Two shafts join a toy cart to the figure that walks ahead of it; 80,000 are needed a year, and left and right should be the same piece. Taking the axle as zero, the cart body reaches from 28 mm behind to 28 mm ahead, and holds the shaft's lower edge with two hooks, 2.6 mm wide, at 18.3 mm fore and aft. Its end walls, at 26.3 mm fore and aft, hold down the upper edge. The figure hangs on two cross pins with 1.2 mm ends, 76.5 and 88.5 mm ahead. When the toy is lifted by the figure, each shaft carries half its 0.8 N weight, taken at the axle. It should look slender.

The load is bending in the upright plane, so I set a thin strip on edge: DC01 steel, 3 mm deep and 0.8 mm thick. At the nearer pin hole the moment is 0.4 × 76.5 = 31 N mm and the stress about 28 N/mm². Laid flat, the same strip would sag 14 times as much.

It is 124.5 mm long. It runs through the whole cart body, so that both hooks and both end walls can hold it, and ends 8 mm beyond the front pin.

Two notches in the lower edge, 2.8 mm wide and 0.5 mm deep, drop over the hooks and stop the shaft sliding. The pin holes are 1.3 mm, only 0.1 mm over the pins, because they set how upright the figure stands. All features lie in one plane, so the shaft is pierced and blanked without a bend, and it fits either side. The ends are rounded to 0.5 mm.

The part in CadQuery (millimetres):

```python
"""Shaft. x runs to the rear from the axle, so places ahead are negative; y runs up from the middle of the strip."""

import cadquery as cq

PIN_WIRE = 1.2  # the ends of the two cross pins
PLAY = 0.2  # usual in a pierced hole; the pins here get half of it
PIN_SEAT = PIN_WIRE + PLAY / 2
CART_L = 56
CLASP_AT = 18.3
CLASP_W = 2.6
SHAFT_T = 0.8
SHAFT_H = 3
SHAFT_TIP = -96.5
SHAFT_CORNER = 0.5
NOTCH, NOTCH_W, NOTCH_R = 0.5, CLASP_W + 0.2, 0.3  # its corners locate the shaft on a hook of the cart body
HIP_AT, BACK_PIN_AT = -88.5, -76.5

strip = (
    cq.Workplane("XY")
    .box(CART_L / 2 - SHAFT_TIP, SHAFT_H, SHAFT_T)
    .edges("|Z")
    .fillet(SHAFT_CORNER)
    .translate(((SHAFT_TIP + CART_L / 2) / 2, 0, 0))
)

notches = (
    cq.Workplane("XY")
    .pushPoints([(-CLASP_AT, -SHAFT_H / 2), (CLASP_AT, -SHAFT_H / 2)])
    .box(NOTCH_W, 2 * NOTCH, 2 * SHAFT_T)
    .edges("|Z")
    .fillet(NOTCH_R)
)

shaft = (
    strip.cut(notches)
    .faces(">Z")
    .workplane(origin=(0, 0, 0))
    .pushPoints([(HIP_AT, 0), (BACK_PIN_AT, 0)])
    .hole(PIN_SEAT)
)

result = shaft
```
